Design the coupling between a micro servo and a flat swinging arm. The servo's output is a 21-tooth spline, 4.8 mm over the tips and 4.3 at the roots, standing 3.5 mm above an 11.6 mm collar, with an M2 thread down its centre. The arm is a 1.9 mm strip with 4.2 mm holes every 8 mm; one hole lies over the axis, and 6 mm long M4 screws go through the holes on either side. Torque reaches 0.18 N m at stall. School pupils take it apart often. 5,000 a year.

M4 threads and a fine spline that are used again and again call for metal, so the hub is turned from 6061-T6 and the spline is broached.

The arm's screws fall 8 mm from the axis. A disc of 24 mm leaves 2 mm outside the threads, and at 4 mm thick it gives more than five turns. I tap four holes, so the arm can also be set a quarter turn round.

Below the disc is a boss, 9 mm across and 2 mm high. The socket is 3 mm deep on the 3.5 mm spline, so the boss runs 0.5 mm above the collar. It is 0.03 mm over the spline's size, a close push fit. A 5.1 mm groove at its inner end gives the broach's chips room. At stall the teeth share 0.18/0.0023 = 78 N, under 4 N each.

A counterbore, 4.5 mm wide and 1.8 deep, sinks the M2 screw's head below the arm, where a driver reaches it through the middle hole.

The model, in CadQuery:

```python
"""Hub."""

from math import cos, radians, sin
import cadquery as cq

GRID = 8
M4 = 4
M2_HOLE = 2.2
SPLINE_D = 4.8
SPLINE_ROOT = 4.3
SPLINE_TEETH = 21
HUB_D, HUB_T = 24, 4
HUB_BOSS, HUB_BOSS_H = 9, 2
HUB_EDGE = 0.3
HUB_SOCKET, HUB_PLAY = 3, 0.03  # a close push fit on the servo's spline
HUB_RELIEF, HUB_RELIEF_W = 5.1, 0.7  # chip room behind the teeth
HUB_SINK, HUB_SINK_H = 4.5, 1.8  # hides the centre screw's head


def spline_points(play=0):
    """Corners of the servo's spline, tip and root in turn."""
    step = 180 / SPLINE_TEETH
    radii = ((SPLINE_D + play) / 2, (SPLINE_ROOT + play) / 2)
    return [(radii[k % 2] * cos(radians(k * step)), radii[k % 2] * sin(radians(k * step))) for k in range(2 * SPLINE_TEETH)]


hub = (
    cq.Workplane("XY", origin=(0, 0, HUB_BOSS_H))
    .circle(HUB_D / 2)
    .extrude(HUB_T)
    .edges("%CIRCLE")
    .chamfer(HUB_EDGE)
    .faces("<Z")
    .workplane()
    .circle(HUB_BOSS / 2)
    .extrude(HUB_BOSS_H)
    .faces("<Z")
    .edges()
    .chamfer(HUB_EDGE)
)

socket = cq.Workplane("XY").polyline(spline_points(HUB_PLAY)).close().extrude(HUB_SOCKET)
lead_in = cq.Workplane(obj=cq.Solid.makeCone(SPLINE_ROOT / 2 + HUB_EDGE, SPLINE_ROOT / 2, HUB_EDGE))
relief = cq.Workplane("XY", origin=(0, 0, HUB_SOCKET)).circle(HUB_RELIEF / 2).extrude(-HUB_RELIEF_W)
hub = hub.cut(socket).cut(lead_in).cut(relief)

result = (
    hub.faces(">Z")
    .workplane(origin=(0, 0, 0))
    .cboreHole(M2_HOLE, HUB_SINK, HUB_SINK_H)
    .polarArray(GRID, 0, 360, 4)  # tapped M4
    .hole(M4)
)
```
